- Closes the belly of a small racing quadcopter and guards the boards above it.
- Datum: outer face z 0, under the motors' centre; x left, y aft, mm.
- The hull's rim rests on it at z 2: sides x ±22.5, tail y 38, nose a blunt V from (±22.5, −62) to y −70. Hull walls are 1.5 thick.
- The hull has M2 threads at (±19, −57.6) and (±19, 34.5) in 6 mm bosses, and a cross wall at y −38.5 that also ends at z 2.
- Board screw heads hang down to z 3.7 at (±10, −27) and (±10, −7); battery leads reach the same height.
- A warm transmitter sits over y 6 to 34 and needs air.
- Load: a 45 N thumb pushing up at (0, −17).
- It lands on grass and gravel, so nothing may stick out below. Sun and hot cars.
- 100 a year.

A thumb at the middle of the belly must not reach the boards, and there are only 1.7 mm between the rim's level and the screw heads. A thick flat plate would be heavy. I print it in ASA, flat on its outer face, with a 1 mm skin and ribs 2 mm wide that rise to z 3. A rib with its skin is 3 mm deep, 27 times as stiff as the same width of bare skin.

Ribs lie under both rows of screw heads and under the load, and a spine links them. They leave 0.7 mm to the heads. I estimate 0.9 mm of bend at 45 N, so they may touch; that needs a test.

Two lips centre the plate between the hull walls with 0.4 mm of play a side. Round the screws it keeps its full 2 mm. The holes are 2.6 mm, to take up print shrinkage, and the countersinks put the heads 0.2 mm below the face. Four slots, 13 x 5 mm, vent the transmitter.

CAD program (build123d, mm):

```python
"""Bottom plate."""

import math
from build123d import *

MOTOR_X, MOTOR_Y = 59, 42.5
SIDES = (1, -1)
HULL_X = 22.5
TAIL_Y = 38
WALL = 1.5
EDGE = 0.6
PAD_R = 9
LEAD_SWEEP = 20.5
NOSE_R = 10
CHIN_SETBACK = 3.6
RIB_T = 1.6
BULKHEAD_Y = -38.5
BOSS_D = 6
M2_SINK = 4.5
PLATE_T, PLATE_POCKET, PLATE_RIM, LIP_H, LIP_W, LIP_PLAY, LIP_FROM, LIP_TO = 2, 1, 3.2, 1, 1.2, 0.4, -35, 29
PLATE_RIB_W, PLATE_RIB_YS = 2, (-50, -27, -17, -7, 0, 11, 23)
VENT_XS, VENT_YS, VENT_L, VENT_W = (-9, 9), (17, 29), 13, 5  # under the video transmitter
PLATE_SCREWS = [(s * x, y) for x, y in ((19, -57.6), (19, 34.5)) for s in SIDES]
PLATE_CLEAR, HEAD_RECESS = 2.6, 0.2  # ISO 273 coarse, for the prints' shrinkage; a head that sits off centre in its countersink still lies flush
ABOVE = (Align.CENTER, Align.CENTER, Align.MIN)


def cos(a):
    return math.cos(math.radians(a))


def tan(a):
    return math.tan(math.radians(a))


def rounded(corners):
    """A face from corners (x, y, radius)."""
    with BuildSketch() as sketch:
        with BuildLine():
            Polyline([c[:2] for c in corners], close=True)
        make_face()
        for x, y, r in corners:
            if r:
                fillet(sketch.vertices().sort_by_distance((x, y, 0))[0], r)
    face = sketch.face()
    return face if face.normal_at().Z > 0 else -face


def both_sides(half):
    """The corners of one side, and back along the other."""
    return half + [(-x, y, r) for x, y, r in reversed(half) if x]


def strut_y(x, end, sweep, side, inset=0):
    """The y at x of an arm's edge, a tangent to the round pad under its motor, ahead of the motor (side -1) or behind it (1). The hull's nose runs in line with the front arms' leading edges."""
    return end * MOTOR_Y + (x - MOTOR_X) * tan(sweep) + side * (PAD_R - inset) / cos(sweep)


def hull_plan(inset=0, setback=0, r=1):
    x, nose = HULL_X - inset, lambda x: strut_y(x, -1, LEAD_SWEEP, -1, inset) + setback
    return rounded(both_sides([(0, nose(0), NOSE_R - inset), (x, nose(x), r), (x, TAIL_Y - inset, r)]))


with BuildPart() as plate:
    extrude(hull_plan(0, CHIN_SETBACK), PLATE_T)
    chamfer(plate.edges().group_by(Axis.Z)[0], EDGE)
    with BuildSketch(Plane.XY.offset(PLATE_T)):
        add(hull_plan(PLATE_RIM, CHIN_SETBACK))
        with Locations(PLATE_SCREWS):
            Circle(BOSS_D / 2 + 1, mode=Mode.SUBTRACT)
    extrude(amount=-PLATE_POCKET, mode=Mode.SUBTRACT)
    # Two lips centre it in the hull
    inside, floor = HULL_X - WALL - LIP_PLAY, PLATE_T - PLATE_POCKET
    with Locations([(s * (inside - LIP_W / 2), (LIP_FROM + LIP_TO) / 2, PLATE_T) for s in SIDES]):
        Box(LIP_W, LIP_TO - LIP_FROM, LIP_H, align=ABOVE)
    chamfer(plate.edges().group_by(Axis.Z)[-1], 0.3)
    # Cross ribs and a spine keep a thumb or a stone off the boards; low ribs bear on the bulkhead and carry the spine on to it and to the tail
    with BuildSketch(Plane.XY.offset(floor)):
        with Locations([(0, y) for y in PLATE_RIB_YS]):
            Rectangle(2 * inside - LIP_W, PLATE_RIB_W)
        with Locations((0, PLATE_RIB_YS[1])):
            Rectangle(PLATE_RIB_W, PLATE_RIB_YS[-1] - PLATE_RIB_YS[1], align=(Align.CENTER, Align.MIN))
    extrude(amount=PLATE_POCKET + LIP_H)
    with Locations((0, BULKHEAD_Y, floor)):
        Box(2 * inside, RIB_T, PLATE_POCKET, align=ABOVE)
        Box(PLATE_RIB_W, TAIL_Y - WALL - BULKHEAD_Y, PLATE_POCKET, align=(Align.CENTER, Align.MIN, Align.MIN))
    with BuildSketch():
        with Locations([(x, y) for x in VENT_XS for y in VENT_YS]):
            SlotOverall(VENT_L, VENT_W)
    extrude(amount=floor, mode=Mode.SUBTRACT)
    with Locations([Pos(x, y) * Rot(180, 0, 0) for x, y in PLATE_SCREWS]):
        CounterSinkHole(PLATE_CLEAR / 2, M2_SINK / 2 + HEAD_RECESS, counter_sink_angle=90)

result = plate.part
```
